This bracket hangs a toy robot's body on its 2 mm wheel axle and carries the gear motor. Datum is the middle of the shelf's top; X runs across, Y to the back. The axle lies along X at 22.4 mm height. The motor's axis is at Y = -4.4, Z = 10.3 mm, its face at X = -21.5 mm with the shaft pointing outward. That face is 12 x 10 mm, with a 4 mm nose and two M1.6 threads 9 mm apart in Y. A flange on the axle begins at X = -24.1 mm. The 2.5 mm shelf has 2.4 mm holes at X = ±17.5 mm, and 4.75 mm notches centred on (-11.5, 19.5) and (11.5, -19.5). A cell cover underneath needs anchoring at these notches, by 2.2 x 9.5 mm tapping screws that come up through its 1.2 mm ears. Each side bears 10 N; the motor stalls at 0.045 N m. Gears of module 0.5 link motor and axle. Yearly need: 20,000.

The gears need the distance between motor and axle to be right, so one piece holds both. I mould it in acetal, on which a steel axle runs dry.

Two cheeks, 2.0 and 2.2 mm thick at the axle, have bearings of 2.2 mm bore. Under the 10 N alone the pressure is at most 10 N / (2 x 2.0 mm²) = 2.5 MPa. At stall the gear's teeth add 0.045 N m / (4.25 mm x cos 20°) = 11.3 N, which makes 12.4 N at the left bearing, as the gear sits 4.4 mm outside it. Even with both loads in line, that is 22.4 N / (2 x 2.0 mm²) = 5.6 MPa, far below the 60 MPa or so at which acetal yields. The left cheek also has a 4.05 mm pilot for the motor's nose and two screw holes. One slide in the mould forms these together with that bearing.

The cheeks' faces lean by 0.6° to leave the mould. Two lands without draft therefore seat the motor square, and two gussets brace its cheek.

The foot is 1.2 mm thick, with holes over those in the shelf. Two posts of 4.6 mm continue down through the shelf's notches and locate the bracket. Their 1.75 mm bores take the cover's screws, so cell changes wear acetal and not wood.

The model, in CadQuery:

```python
"""Motor saddle. Hangs the body on the axle and carries the motor: its pilot and the bearing beside it lie in one cheek, which sets the gears' centres"""

import cadquery as cq
from math import atan2, cos, degrees, hypot, radians, sin, tan

T = 2.5
LEAD_IN = 0.3
BOLT_CLEAR = 2.4
WHEEL_D = 95
AXLE_Z = WHEEL_D / 2
AXLE_D = 2
DRAFT = 1
INSIDE = 65
HALF_DEPTH = 24.5
SHELF_Z = 22.6
MODULE = 0.5
PINION_TEETH, GEAR_TEETH = 17, 34
BEARING_PLAY = 0.2
CENTRES = MODULE * (PINION_TEETH + GEAR_TEETH) / 2 + BEARING_PLAY / 2  # with the play closed, the teeth still have their whole backlash
CAN_FLATS = 10
NOSE_D = 4
MOTOR_SCREW_CLEAR = 1.8
MOTOR_SCREW_Y = 4.5
MOTOR_SWING = 20  # forward of plumb, against the weight of the receiver, so that the body hangs upright
MOTOR_Y, MOTOR_Z = -CENTRES * sin(radians(MOTOR_SWING)), AXLE_Z - CENTRES * cos(radians(MOTOR_SWING))
SADDLE_Z = SHELF_Z + T
BEARING_Z, SEAT_Z = AXLE_Z - SADDLE_Z, MOTOR_Z - SADDLE_Z
CHEEK_X, CHEEK_T, BEARING_R, PILOT_PLAY = 21.5, 2.2, 3.1, 0.05
FOOT_T, FOOT_W, ARM_W = 1.2, 11, 4.6
MOTOR_CHEEK_Y, MOTOR_LAND_W = (-12.7, 6.2), 3
GUSSET_L, GUSSET_H, GUSSET_INSET = 9, 15, 1.6  # they leave room for the motor, and for a socket on the nut
CHEEK_LEAN = tan(radians(0.6))
POSTS = [(way * 11.5, -way * 19.5) for way in (-1, 1)]  # their spigots locate the saddle in the shelf, and take the cover's screws
POST_H, POST_BORE = 6.2, 1.75
HOLDER_BOLT_X = 17.5


def cheek(way, outline):
    """An upright of the saddle: its outline runs from the foot up to the bearing, and its faces lean in."""
    top = BEARING_Z + BEARING_R
    square = SEAT_Z - CAN_FLATS / 2 if way < 0 else BEARING_Z  # where the inner face crosses CHEEK_X
    inner, outer = (lambda z: CHEEK_X + CHEEK_LEAN * (z - square)), (lambda z: CHEEK_X + CHEEK_T + CHEEK_LEAN * (BEARING_Z - z))
    upright = (
        cq.Workplane("YZ")
        .polyline([(-BEARING_R, BEARING_Z), *outline, (BEARING_R, BEARING_Z)])
        .threePointArc((0, top), (-BEARING_R, BEARING_Z))
        .close()
        .extrude(way * INSIDE / 2)
    )
    section = (
        cq.Workplane("XZ")
        .polyline([(way * face(z), z) for face, z in ((inner, 0), (outer, 0), (outer, top), (inner, top))])
        .close()
        .extrude(HALF_DEPTH, both=True)
    )
    return upright.intersect(section)


def motor_seat_holes():
    """The pilot for the motor's nose, and a hole for each of its screws."""
    return (
        cq.Workplane("YZ", origin=(-CHEEK_X, MOTOR_Y, SEAT_Z))
        .circle((NOSE_D + PILOT_PLAY) / 2)
        .pushPoints([(-MOTOR_SCREW_Y, 0), (MOTOR_SCREW_Y, 0)])
        .circle(MOTOR_SCREW_CLEAR / 2)
        .extrude(-2 * CHEEK_T)
    )


front, back = MOTOR_CHEEK_Y
gusset_x = -CHEEK_X - CHEEK_T / 2
post_x, post_y = POSTS[0]

saddle = cq.Workplane("XY").rect(2 * CHEEK_X + CHEEK_T, FOOT_W - 1).extrude(FOOT_T)
saddle = saddle.union(
    cq.Workplane("XY")
    .moveTo(gusset_x + (GUSSET_L + CHEEK_T) / 2, (front + back) / 2)
    .rect(GUSSET_L + CHEEK_T, back - front - 1)
    .extrude(FOOT_T)
)
saddle = saddle.union(
    cq.Workplane("XY")
    .slot2D(2 * hypot(post_x, post_y) + ARM_W - 0.5, ARM_W - 0.5, degrees(atan2(post_y, post_x)))
    .extrude(FOOT_T)
)
saddle = saddle.union(cheek(-1, [(front + 1, SEAT_Z + CAN_FLATS / 2), (front, 0), (back, 0), (back - 1, SEAT_Z + CAN_FLATS / 2)]))
saddle = saddle.union(cheek(1, [(-FOOT_W / 2, 0), (FOOT_W / 2, 0)]))

# two lands without draft seat the motor square
saddle = saddle.union(
    cq.Workplane("YZ", origin=(-CHEEK_X, MOTOR_Y, SEAT_Z))
    .pushPoints([(-MOTOR_SCREW_Y, 0), (MOTOR_SCREW_Y, 0)])
    .rect(MOTOR_LAND_W, CAN_FLATS)
    .extrude(-CHEEK_T / 2)
)

for y in (front + GUSSET_INSET, back - GUSSET_INSET):
    tip = CHEEK_T / 2 + LEAD_IN
    saddle = saddle.union(
        cq.Workplane("XY")
        .moveTo(gusset_x + GUSSET_L / 2, y)
        .rect(GUSSET_L, FOOT_T)
        .workplane(offset=GUSSET_H)
        .moveTo(gusset_x + tip / 2, y)
        .rect(tip, FOOT_T - LEAD_IN)
        .loft()
    )

for height in (POST_H, -T):
    saddle = saddle.union(cq.Workplane("XY").pushPoints(POSTS).circle(ARM_W / 2).extrude(height, taper=DRAFT))
saddle = saddle.edges("<Z").chamfer(LEAD_IN)

saddle = saddle.cut(
    cq.Workplane("XY")
    .pushPoints(POSTS)
    .circle(POST_BORE / 2)
    .extrude(POST_H + T, both=True)
)
saddle = saddle.cut(
    cq.Workplane("XY")
    .pushPoints([(-HOLDER_BOLT_X, 0), (HOLDER_BOLT_X, 0)])
    .circle(BOLT_CLEAR / 2)
    .extrude(POST_H + T, both=True)
)
saddle = saddle.cut(
    cq.Workplane("YZ", origin=(0, 0, BEARING_Z))
    .circle((AXLE_D + BEARING_PLAY) / 2)
    .extrude(INSIDE / 2, both=True)
)
saddle = saddle.cut(motor_seat_holes())

result = saddle
```
